The hand of a picking robot weighs 0.2 kg, carries 0.5 kg at 188 mm from the wrist's upright axis, and hangs on one crossed roller bearing, 20 x 31 x 5, whose outer ring may be touched only outside 27 mm diameter. The part that holds this bearing sits under the forearm's web: from the axis, with x outward along the forearm, the web spans y -24.25 to -14.25, its flat underside (z 0) has 3 mm dowels at x 0 and 30 and M3 threads at x 8 and 22, all at y -19.25, and inward of x -11.5 it drops lower, by a 3.5 mm fillet into a step at x -15. A turning servo horn lies 2 mm above z 0, and a retainer with four M3 screws on a 39 mm circle clamps the bearing from below. 20 are needed a year.

With the hand pointing away from the web, the load pries the plate off over the web's outer edge: about 1.2 N m on screws 5 mm from it, or 120 N each. Two M3 screws hold that, and the plate is 8 mm thick so that it has depth for both the bearing and a shoulder.

The seat is bored from below, 30.99 wide and 4.9 deep, against a lip with a 27 mm opening. The bearing then stands 0.1 proud, and the retainer clamps the ring, not the plate. The retainer's threads lie 80 degrees apart, which keeps them away from the web's side. A round outline of 23.5 radius leaves 2.5 mm of metal outside them.

Where the web drops lower, the plate steps back and passes its inner face with 0.25 mm. The screws to the web are countersunk from below. The blank is laser-cut from 6061; seat and dowel holes share one set-up, and it is anodised.

The part in OpenSCAD (millimetres):

```openscad
// Wrist plate. Takes the crossed roller bearing from below, against a lip. Its underside is z = 0 here, so the web's underside lies at z = 8.

$fn = 96;
eps = 0.01;

CLEAR_M3 = 3.4;
FINE_LEAD_IN = 0.3;
PRESS = 0.02;
NIP = 0.1;  // a bearing's ring stands this much proud of its seat or journal, so that its retainer clamps it

XM430_W = 28.5;
// crossed rollers, with the shoulder for the outer ring
RAU2005_D = 31;
RAU2005_W = 5;
RAU2005_LIP = 27;
LINK_T = 10;
LINK_BACK = -XM430_W / 2;
LINK_FACE = LINK_BACK - LINK_T;
LINK_MID = LINK_BACK - LINK_T / 2;
SEAT_WALL = 4;
SEAT_FIT = 0.01;
DOWEL_D = 3;
DOWEL_EYE = DOWEL_D + PRESS;
WRIST_PLATE_Z = [-21, -13];
WRIST_PLATE_X = [-7, 34];
WRIST_SCREWS = [for (x = [8, 22]) [x, LINK_MID]];
WRIST_DOWELS = [for (x = [0, 30]) [x, LINK_MID]];
WRIST_RETAINER_CIRCLE = 39;
WRIST_RETAINER_HOLES = [for (t = [-40:80:200]) WRIST_RETAINER_CIRCLE / 2 * [cos(t), sin(t)]];  // at 80 degrees, which leaves out the side of the link

radius = WRIST_RETAINER_CIRCLE / 2 + SEAT_WALL;
thickness = WRIST_PLATE_Z[1] - WRIST_PLATE_Z[0];
near = WRIST_PLATE_X[0];
far = WRIST_PLATE_X[1];
inner = LINK_BACK + 0.25;
bore = RAU2005_D - SEAT_FIT;

function unit(v) = v / norm(v);
function xy(p) = [p[0], p[1]];

// The arc that rounds corner p, between its neighbours
function corner(before, p, after, r) =
    let (
        a = unit(before - p),
        b = unit(after - p),
        half = acos(a * b) / 2,
        centre = p + unit(a + b) * r / sin(half),
        from = p + a * r / tan(half) - centre,
        start = atan2(from[1], from[0]),
        sweep = (180 - 2 * half) * sign(cross(b, a)),
        steps = ceil($fn * abs(sweep) / 360)
    )
    [for (i = [0:steps]) centre + r * [cos(start + sweep * i / steps), sin(start + sweep * i / steps)]];

// A closed outline through points [u, v, corner radius]
module outline(points) {
    n = len(points);
    polygon([
        for (i = [0:n - 1])
            each corner(xy(points[(i + n - 1) % n]), xy(points[i]), xy(points[(i + 1) % n]), points[i][2])
    ]);
}

// Holes from the underside up
module drill(places, d, depth) {
    for (p = places)
        translate([p[0], p[1], -eps])
            cylinder(d = d, h = depth + eps);
}

// 45 degree cones, of radius r at the underside
module cone(places, r) {
    for (p = places)
        translate([p[0], p[1], -eps])
            cylinder(r1 = r + eps, r2 = 0, h = r + eps);
}

module countersink(places, m, clear, depth) {
    drill(places, clear, depth);
    cone(places, 1.12 * m);
}

module lead_in(places, d) {
    cone(places, d / 2 + FINE_LEAD_IN);
}

difference() {
    linear_extrude(thickness)
        outline([
            [radius, radius, radius - 0.5],
            [-radius, radius, radius - 0.5],
            [-radius, inner, 6],
            [near - 4, inner, 2],
            [near, LINK_MID, 2],
            [near, LINK_FACE, 2],
            [far, LINK_FACE, 2],
            [far, LINK_BACK + 2, 2],
            [radius, LINK_BACK + 8, 4]
        ]);
    drill([[0, 0]], RAU2005_LIP, thickness + eps);
    drill([[0, 0]], bore, RAU2005_W - NIP);
    drill(WRIST_DOWELS, DOWEL_EYE, thickness + eps);
    drill(WRIST_RETAINER_HOLES, 3, thickness + eps);
    countersink(WRIST_SCREWS, 3, CLEAR_M3, thickness + eps);
    lead_in([[0, 0]], bore);
}
```
